- Load-bearing core of a serving robot's left pillar, which leans back 7.5°.
- Datum: x from the robot's middle; s up the pillar, from 248 mm above the floor.
- Cavity in the covers: x 200.5 to 219.5, 90 mm fore and aft. It steps out 16 mm over s 141 to 173 and back over s 678 to 710. Cables of 4.5 mm, in clips, share it.
- Foot: upright at x 200.5 with a vertical slot 6.1 mm wide, its end 193 mm above the floor; M6 threads ±11 mm, at 206 and 232 mm.
- Trays: pairs of M5 screws 26 mm apart at 297, 583 and 832 mm above the floor; spare places at 476, 508, 655, 725 and 775 mm.
- Crossbar on top at s 828.5: M6 at x 122 and 152. Arch: M4 at x 137. Inner cover: M3 at s 615 and 733, a 4 mm peg at s 368.
- Load: 50 N sideways, 950 mm above the foot. Sway with the right-hand core above 5 Hz, 18 kg moving at the top.
- 3,000 a year.

Sway decides the material. Two 40 x 12 mm steel bars, 850 mm long and held at both ends, give 24EI/L³ = 47 N/mm. With 18 kg that is about 8 Hz on rigid feet, which leaves something for the feet to lose. Aluminium would start at 4.7 Hz and fail.

Flat S235 bar follows the cavity with five bends: two at each step and one inward under the arch. Their inside radius is 18 mm, 1.5 times the thickness. At 12 mm thick, the bar leaves 7 mm of the cavity for cables.

The lower end has four 6.6 mm screw holes and two 6 mm holes for dowels, which drop into the foot's slot and set height and lean. Across a screw row 26.8 mm of width remains: 48 N m on 643 mm³ gives 75 MPa.

Eight pairs of M5 threads let trays move without drilling. Zinc plating protects the bar. Two M3 threads and a 4 mm peg hole locate the cover.

The model, in CadQuery:

```python
"""Left core."""

import math
import cadquery as cq

SIDES = (1, -1)  # the robot's left (+x) and right
WALL = 2.5  # moulded covers
CLEAR = {3: 3.4, 4: 4.5, 5: 5.5, 6: 6.6}  # clearance holes to ISO 273


def grid(dx, dy, x=0, y=0):
    return [(x + i * dx / 2, y + j * dy / 2) for i in SIDES for j in SIDES]


BASE_TOP = 248
LEAN = 7.5
PILLAR_Y = -45
PILLAR_D = 95
PILLAR_IN, JOG, JOG_RUN, JOG_LOW, JOG_HIGH = 198, 16, 32, 141, 678
ARCH_UNDER = 814
CORE_W, CORE_T, CORE_R, CORE_FOOT, CORE_TIP = 40, 12, 24, -56, 110
SCREW_ROWS = (20, 116, 198, 280, 634, 658, 733, 756)
CORE_SCREWS = [(PILLAR_D / 2, 615), (PILLAR_D / 2, SCREW_ROWS[-2])]
COVER_PEG = (PILLAR_D / 2, 368)
COVER_PEG_D = 4
TRAY_SLOTS = (476, 508, 655, 725, 775)
TRAYS = [(312, 9, 388, 482), (598, 52, 420, 504), (847, 52, 420, 504)]
BRACKET_DROP = 15
BRACKET_PITCH = 26
FOOT_SCREWS = grid(22, 26, 0, 219)
DOWEL_D = 6
DOWELS = (196, 238)
CORE_TOP = ARCH_UNDER + WALL + CORE_T
CROSSBAR_SCREWS = (122, 152)
ARCH_SCREW_X = 137


def tan(angle):
    return math.tan(math.radians(angle))


def pillar_middle(z):
    """y of the pillar's middle at a height."""
    return PILLAR_Y + PILLAR_D / 2 / math.cos(math.radians(LEAN)) + (z - BASE_TOP) * tan(LEAN)


def on_pillar(y, z):
    """A place of the side view, in the pillar's frame."""
    c, s = math.cos(math.radians(LEAN)), math.sin(math.radians(LEAN))
    dy, dz = y - PILLAR_Y, z - BASE_TOP
    return (dy * c - dz * s, dy * s + dz * c)


def slot_heights():
    return [tray[0] - BRACKET_DROP for tray in TRAYS] + list(TRAY_SLOTS)


def core_path():
    """The middle line of the left core: up through both joggles, then inward under the arch."""
    x, top = PILLAR_IN + WALL + CORE_T / 2, CORE_TOP - CORE_T / 2
    corners = [
        (x, CORE_FOOT),
        (x, JOG_LOW),
        (x + JOG, JOG_LOW + JOG_RUN),
        (x + JOG, JOG_HIGH),
        (x, JOG_HIGH + JOG_RUN),
        (x, top),
        (CORE_TIP, top),
    ]
    return cq.Wire.makePolygon([cq.Vector(px, PILLAR_D / 2, pz) for px, pz in corners]).fillet(CORE_R)


def make_left_core():
    bracket_screws = [
        on_pillar(pillar_middle(z) + end * BRACKET_PITCH / 2, z) for z in slot_heights() for end in SIDES
    ]
    side = cq.Workplane("YZ", origin=(PILLAR_IN + JOG + WALL + CORE_T, 0, 0))
    top = cq.Workplane("XY", origin=(0, PILLAR_D / 2, CORE_TOP))
    return (
        cq.Workplane("XY", origin=(PILLAR_IN + WALL + CORE_T / 2, PILLAR_D / 2, CORE_FOOT))
        .rect(CORE_T, CORE_W)
        .sweep(core_path())
        # holes through the upright
        .copyWorkplane(side)
        .pushPoints([on_pillar(y, z) for y, z in FOOT_SCREWS])
        .hole(CLEAR[6])
        .copyWorkplane(side)
        .pushPoints([on_pillar(0, z) for z in DOWELS])
        .hole(DOWEL_D)
        .copyWorkplane(side)
        .pushPoints([COVER_PEG])
        .hole(COVER_PEG_D)
        .copyWorkplane(side)
        .pushPoints(bracket_screws)
        .hole(5)
        .copyWorkplane(side)
        .pushPoints(CORE_SCREWS)
        .hole(3)
        # holes through the arm under the arch
        .copyWorkplane(top)
        .pushPoints([(ARCH_SCREW_X, 0)])
        .hole(4)
        .copyWorkplane(top)
        .pushPoints([(x, 0) for x in CROSSBAR_SCREWS])
        .hole(6)
    )


result = make_left_core()
```
